- Joins a drone's leg to its landing skid.
- The skid, a round tube of 22.2 mm, runs straight through. The leg, a round tube of 25.4 mm, meets it at right angles, and its square-cut end stands on the skid's crest.
- An M4 bolt crosses the skid on its axis, and another crosses the leg 32 mm above that axis. Both are square to the skid and to the leg.
- The floor lies 15 mm below the skid's axis; end caps on the skid should touch it first.
- In a 3 g landing on two legs each joint sees 430 N along the leg and 150 N across it. In flight it only holds the skid up.
- Sun, wet, grit and knocks.
- Needed: 960 a year, at low cost and weight.

The leg stands directly on the skid, so this joint mainly keeps two tubes in line. A moulding can do that. I choose PA6 with 30% glass, for stiffness and for knocks, and 960 a year repay a small mould.

It is a ring of 29.5 mm, 33 long, on the skid, with a 31.5 mm stem that reaches 46 mm above the skid's axis. The ring's underside is 14.75 mm below the axis, just clear of the floor.

Three slides form the bores, each with 0.6 degrees of draft. The skid's bore is tightest in the middle, 22.5 mm, and opens both ways. The leg's grows from about 25.55 mm at its foot to 26.45 at the mouth. Walls are mostly 2.5 to 3.5 mm, so that the part cools evenly; beside the foot of the leg's bore they thin to about 1.6.

The 4.2 mm bolt holes are drilled in a jig after moulding. They lie along the mould's opening, so fixed pins could form them without more slides; but each pin would have to shut tight against a slide, and would leave a weak weld line where the melt closes behind it.

The part in CadQuery (millimetres):

```python
"""Tee."""

from math import radians, tan
import cadquery as cq

LEG_D = 25.4
SKID_D = 22.225
TEE_D, TEE_HEIGHT, TEE_RING_D, TEE_LENGTH, TEE_PLAY, TEE_FLOOR, TEE_BOLT, TEE_DRAFT = 31.5, 46, 29.5, 33, 0.25, 3, 32, 0.6


def turned(profile):
    """Revolves points (radius, place along the axis) about Z."""
    return cq.Workplane("XZ").polyline(profile).close().revolve(360, (0, 0), (0, 1))


def tee_solid():
    ring = cq.Workplane("YZ").circle(TEE_RING_D / 2).extrude(TEE_LENGTH / 2, both=True)
    body = turned([(0, -4), (TEE_RING_D / 2 - 1.5, -4), (TEE_RING_D / 2 - 0.2, 4.5), (TEE_D / 2, 9), (TEE_D / 2, TEE_HEIGHT), (0, TEE_HEIGHT)])
    return ring.union(body)


def tee_cores(out=0):
    """The two cores for the skid and the one for the leg, reaching out beyond the tee."""
    lean, skid, leg, half = tan(radians(TEE_DRAFT)), (SKID_D + TEE_PLAY) / 2, (LEG_D + TEE_PLAY) / 2, TEE_LENGTH / 2
    end, top = half + out, TEE_HEIGHT + out
    skid_cores = (
        cq.Workplane("XY")
        .polyline([(-end, 0), (-end, skid + end * lean), (0, skid), (end, skid + end * lean), (end, 0)])
        .close()
        .revolve(360, (0, 0), (1, 0))
    )
    leg_core = turned([(0, TEE_FLOOR), (leg - 0.05, TEE_FLOOR), (leg - 0.05 + (top - TEE_FLOOR) * lean, top), (0, top)])
    return [skid_cores, leg_core]


def make_tee():
    tee = tee_solid()
    for core in tee_cores(1):
        tee = tee.cut(core)
    holes = cq.Workplane("XZ").pushPoints([(0, z) for z in (0, TEE_BOLT)]).circle(4.2 / 2).extrude(TEE_D / 2, both=True)
    return tee.cut(holes)


result = make_tee()
```
